A hydraulic ram raises a furnace lid on a post that must also turn. This part sits on the ram's rod, carries the post's thrust bearing and works two limit switches.

Heights from the rod's shoulder:
- Rod: 35 mm thick, with an M24 × 2 thread 24 mm long above the shoulder.
- Bearing 51208: 40 × 68 × 19 mm, its top at 74. It runs in grease.
- Post: a 38.8 mm pilot reaches down to 42 and needs guiding. A 66 mm collar lies on the bearing, up to 80.
- Two half plates over the collar tie post and ram together, by four M6 screws on a 94 mm circle. The post must still turn.
- Switch rollers, 15 mm in diameter, stand 64 mm from the axis, at 22 and 332. Each wants about 4 mm of press, on a slope under 30°. The lower one must change within the first few millimetres of a 300 mm lift. The rod may turn.
- Force: 18.7 kN. 25 a year.

All but the four screw holes is round about one axis, so it is turned from C45 bar, with seat, pilot bore and thread cut in one chucking.

At full force the rod's shoulder presses on about 490 mm² with 38 MPa, which C45 takes easily. The bearing seat is 69 mm wide at height 55, in a cup that holds the grease. Below it a 39 mm bore guides the pilot, with its floor 5 mm under the pilot's end. The rim ends at 80.5, so the half plates clear the collar by 0.5 mm.

The switches are worked by a raised ring, because the rod may turn. The body is 116 mm wide and clears the rollers by 6 mm; the ring is 136 mm and its crest presses the upper one by 4 mm. Its ramps rise 10 mm in 20 mm, about 27°. With the lid down, the lower roller already stands on a ramp, 4 mm below the ring's crest, so the first movement begins to release it. But there it is pressed by only 2.9 mm, 1.1 mm short of the 4 mm wanted: the ramp has fallen by 2 mm, and the round roller, which touches it higher up, gains 0.9 mm. Each millimetre of lift takes off another 0.5 mm. The lower switch must therefore be one that changes over before 2.9 mm of press, and back before the press falls to 1.4 mm, which 3 mm of lift brings; check this on its data sheet before the cup is made.

The part in FreeCAD (millimetres):

```python
"""Thrust cup. Screwed on the rod; it seats the thrust bearing in grease, and its raised ring works the limit switches."""

import FreeCAD as App
import Part
from FreeCAD import Vector

PITCH = {6: 1, 10: 1.5, 12: 1.75, 16: 2, 20: 2.5}
THREAD_MOUTH = 0.3  # countersink of a tapped hole, beyond its major diameter
POST_Z = 554
SPIGOT_L = 32
PILOT_SPIGOT_D = 39
CUP_Z = 480
CUP_D = 136
CAM_Z = 512
ROD_THREAD = 24
CAM_RISE, CAM_LAND, CAM_FOOT = 10, 12, 52
POST_COLLAR_H = 6
KEEPER_PLAY = 0.5
KEEPER_PCD = 94
KEEPER_TAP_DEPTH = 12
THRUST_OD = 68  # outside diameter of the housing washer
THRUST_H = 19  # height
X = Vector(1, 0, 0)
Z = Vector(0, 0, 1)


def radial(azimuth):
    return App.Rotation(Z, azimuth).multVec(X)


def drill_at(shape, d, places, depth):
    return shape.cut([Part.makeCylinder(d / 2, depth, at, -Z) for at in places])


def circle_of(r, count, start=0):
    return [radial(start + k * 360 / count) * r for k in range(count)]


def turned(*profile):
    """A piece turned about z from (radius, z) points."""
    points = [Vector(x, 0, z) for x, z in profile]
    face = Part.Face(Part.makePolygon(points + points[:1]))
    return face.revolve(Vector(0, 0, 0), Z, 360)


def countersink(thread, z, inward):
    """Outline of a tapped hole's 118 degree countersink, from the face in."""
    return [(thread / 2 + THREAD_MOUTH, z), (thread / 2, z + 0.6 * inward * THREAD_MOUTH)]


def tap_blind(shape, d, places, depth):
    """Threads so deep, in holes that are drilled two pitches deeper."""
    pitch = PITCH[d]
    shape = drill_at(shape, d, places, depth)
    return drill_at(shape, round(d - pitch, 1), places, depth + 2 * pitch)


THRUST_Z = POST_Z - THRUST_H
CUP_FLOOR = POST_Z - SPIGOT_L - 5 - CUP_Z
KEEPER_Z, KEEPER_HOLES = POST_Z + POST_COLLAR_H + KEEPER_PLAY, circle_of(KEEPER_PCD / 2, 4, 45)

r, cam, seat, rod, pilot, race = CUP_D / 2, CAM_Z - CUP_Z, THRUST_Z - CUP_Z, ROD_THREAD / 2, PILOT_SPIGOT_D / 2, THRUST_OD / 2 + 0.5
body, top = r - CAM_RISE, KEEPER_Z - CUP_Z
part = turned(*countersink(ROD_THREAD, 0, 1)[::-1], (body, 0), (body, cam - CAM_FOOT / 2), (r, cam - CAM_LAND / 2), (r, cam + CAM_LAND / 2), (body, cam + CAM_FOOT / 2), (body, top),
              (race + 1, top), (race, top - 1), (race, seat), (pilot + 1, seat), (pilot, seat - 1), (pilot, CUP_FLOOR), (rod, CUP_FLOOR))
part = tap_blind(part, 6, [at + Z * top for at in KEEPER_HOLES], KEEPER_TAP_DEPTH)

result = part
Part.show(result)
```
